Three AAA cells in a toy's battery tray are joined in series by two of these links, one at each end of the tray. Take the middle of the link's slot as the datum. The slot in the plastic is 21.2 mm long between its ends, 10 mm deep, and 0.4 mm wide at its bottom and 0.6 mm at its mouth, open on the side from which the link is pushed in. One cell's axis lies 5.7 mm to one side and the next cell's 5.3 mm to the other, both 0.25 mm from the middle of the slot's depth toward its open side. One cell shows its plus pip, which is at least 0.8 mm high; plastic lips stand 1.1 mm above the link's face and keep reversed cells away. The other cell is pressed by a soldered coil spring with an inner diameter of 3.4 mm and a force of about 4 N. Up to 1.2 A flows. The yearly need is 400,000.

Stamping suits a flat part at 400,000 a year. Brass carries 1.2 A easily and takes solder, and nickel plating keeps the contact clean. Since the coil gives the spring force, the link itself needn't be springy.

The plate is 0.4 mm thick, 10 mm deep and 20.8 mm long, and slips into its slot easily. Two barbs on each end stand out far enough to bite 0.15 mm into the plastic. They slope so that the link goes in but doesn't back out.

Two dimples 0.7 mm high do different work. Under the pip, one reaches over the lips: 0.7 + 0.8 - 1.1 leaves 0.4 mm to spare. The other is 3.2 mm wide at its foot and centres the 3.4 mm coil for soldering. Both have the same shape and lie 5.5 mm from the middle, at half the slot's depth. That is 0.2 mm off the cells' axes along the slot and 0.25 mm in its depth, only 0.3 mm in all. The link is thus symmetrical, and either end can take the spring.

CAD program (CadQuery, mm):

```python
"""Cell link."""

import cadquery as cq

CELL_PITCH = 11
CARTRIDGE_SIZE = (12.1, 34.8, 52)
CONTACT_T = 0.4
CONTACT_H = 10
DIVIDER = 1.2
BARBS, BARB_LENGTH, BARB_H, BARB_BITE = (-1, 3), 2, 0.35, 0.15  # they bite into each end of the contact's slot
PIP_D = 1.8
PIP_H = 0.7
CONTACT_EDGE = CARTRIDGE_SIZE[1] / 2 - 1.1


def barbed_edge(width, way):
    """The corners along one edge of a contact that is pushed that way along x into a slot of that width."""
    edge = width / 2 + BARB_BITE - BARB_H
    barbs = [point for x in BARBS for point in [(x - BARB_LENGTH, edge), (x - BARB_LENGTH, edge + BARB_H), (x, edge)]]
    return [(way * x, y) for x, y in [(-CONTACT_H / 2, edge), *barbs, (CONTACT_H / 2, edge)]][::way]


def contact_plate(y0, y1, way):
    edge = barbed_edge(y1 - y0, way)
    return [(x, -y) for x, y in edge] + edge[::-1]


def dimple(y, base):
    """One face of a contact's dimple, which touches a cell's pip or centres a spring."""
    return cq.Workplane(obj=cq.Solid.makeCone(PIP_D / 2 + PIP_H, PIP_D / 2, PIP_H, cq.Vector(0, y, base)))


link = (
    cq.Workplane("XY")
    .polyline(contact_plate(DIVIDER / 2 - CELL_PITCH / 2, CONTACT_EDGE, -1))
    .close()
    .extrude(CONTACT_T)
)
for y in (-CELL_PITCH / 2, CELL_PITCH / 2):
    link = link.union(dimple(y, CONTACT_T)).cut(dimple(y, 0))

result = link
```
